A cherry pitter's arms are sprung apart and must lock half shut for the drawer. Design the catch that a finger works at the tail, with 15 N or less.

It turns on a 2.5 mm rivet, the datum: x rearward, z up, mm. The rivet spans ears 15.4 apart, with a spring washer at each end that needs 0.3.

Locked, the upper arm's tail edge must rest at x 3.2, z 4.8. It presses with 42 N, downward and 14° forward. The frame offers a stop edge at x 4.2, z -5.5. The catch has to stay locked without friction.

Released, the tail edge sinks to x 3.5, z 2.6 and must pass freely. The arm's two cheeks, 13.0 apart inside, then land on your pivot end, 2.3 from the axis. The arm's own pivot is at x -6.7, z 2.2, and the cheeks are round about it, 4.1 in radius.

Reach no more than 30 behind the rivet. Juice and dishwasher. We need 200,000 a year.

Holding without friction means that the tail's push must turn the catch onto its stop. The folded cam is placed so that, when locked, the 42 N passes about 1.9 mm behind the rivet. That is 80 N mm, pressing the grip's leg onto the frame's edge.

One strip of 1 mm 304 does everything. It is curled into an eye, rises 3.7 mm, folds back through 158° as the cam, runs down a short ramp and ends in a rolled grip 4.6 mm thick, kind to a finger. A multi-slide bends it from strip of its own width, so only the waist is notched.

The eye is 14.8 mm wide, which leaves the washers 0.3 mm at each end. Its outside radius is 2.3 mm, where the cheeks land. The cam is narrowed to 12.2 mm to pass between them with 0.4 mm a side. The steps of that waist meet the cheeks when the grip is lifted, and so limit its upward swing.

The part in FreeCAD (millimetres):

```python
"""Latch.

The origin is on the rivet's axis. The latch is drawn part way through its swing:
from here the grip turns 28 degrees down to lock, or 23 degrees up to release.
"""

from math import copysign, cos, radians, sin
import FreeCAD as App
import Part
from FreeCAD import Vector

T = 0.8  # sheet of the frame's ears
PLAY = 0.2  # a side, between pieces that pass each other
LOWER_HALF = 8.5  # half the width over the ears
GUIDE_D = 2.5
RIVET_PLAY = 0.1
RIVET_PITCH, SLOPE = 7, 18
UPPER_T = 1  # sheet of the upper arm and its cheeks
ARM_ANGLE = 25
UPPER_HALF = LOWER_HALF - T - PLAY
TAIL_RIM = 6.9  # the edge that rests on the latch's cam
WASHER_GAP = 0.3
LATCH_T, LATCH_HALF = 1, LOWER_HALF - T - WASHER_GAP
EYE_R, CURL, CURL_END, CAM_ANGLE = (GUIDE_D + RIVET_PLAY / 2) / 2, 260, 1.1, 73
EYE_OUT = EYE_R + LATCH_T
CAM_RISE = TAIL_RIM - RIVET_PITCH * sin(radians(ARM_ANGLE - SLOPE)) - EYE_OUT - RIVET_PLAY / 2
LATCH_LEGS = [(CURL_END, -CURL, EYE_R), (CAM_RISE, -158, EYE_R), (3.5, 58, 1.2), (6.3, -CURL, 1.3), (CURL_END, 0, 0)]  # eye, cam, ramp, rolled grip
CAM_HALF = UPPER_HALF - UPPER_T - 2 * PLAY  # the cam passes between the cheeks
WAIST_FROM, WAIST_TO = 2.7, 3.2  # its length: from this far up the cam to this far down the ramp


def polar(length, angle):
    return Vector(length * cos(radians(angle)), 0, length * sin(radians(angle)))


def strip_line(along, heading, legs):
    """The middle line of a bent strip, as points with their headings.

    It starts on a tangent of the eye, this far along from the point of contact.
    """
    at = polar(along, heading) + polar(EYE_R + LATCH_T / 2, heading + 90)
    line = [(at, heading)]
    for length, turn, radius in legs:
        at = at + polar(length, heading)
        line.append((at, heading))
        if turn:
            r = copysign(radius + LATCH_T / 2, turn)
            centre = at + polar(r, heading + 90)
            for way in (heading + turn / 2, heading + turn):
                at = centre - polar(r, way + 90)
                line.append((at, way))
            heading += turn
    return line


def bent_strip(line, t, width):
    left = [at + polar(t / 2, way + 90) for at, way in line]
    right = [at - polar(t / 2, way + 90) for at, way in reversed(line)]
    strip = []
    for side, following in ((left, right), (right, left)):
        start = side[0]
        # each bend: the end of the straight, the middle of the arc, its end
        for i in range(1, len(side) - 1, 3):
            strip.append(Part.LineSegment(start, side[i]))
            strip.append(Part.Arc(side[i], side[i + 1], side[i + 2]))
            start = side[i + 2]
        strip.append(Part.LineSegment(start, side[-1]))
        strip.append(Part.LineSegment(side[-1], following[0]))
    face = Part.Face(Part.Wire([piece.toShape() for piece in strip]))
    return face.translated(Vector(0, -width / 2, 0)).extrude(Vector(0, width, 0))


line = strip_line(-CURL_END, CAM_ANGLE + CURL, LATCH_LEGS)
waist = strip_line(WAIST_FROM, CAM_ANGLE, [(CAM_RISE - WAIST_FROM, -158, EYE_R), (WAIST_TO, 0, 0)])
notch = bent_strip(waist, LATCH_T + PLAY, 2 * LATCH_HALF)
latch = (
    bent_strip(line, LATCH_T, 2 * LATCH_HALF)
    .cut(notch.translated(Vector(0, -CAM_HALF - LATCH_HALF, 0)))
    .cut(notch.translated(Vector(0, CAM_HALF + LATCH_HALF, 0)))
)

result = latch
Part.show(result)
```
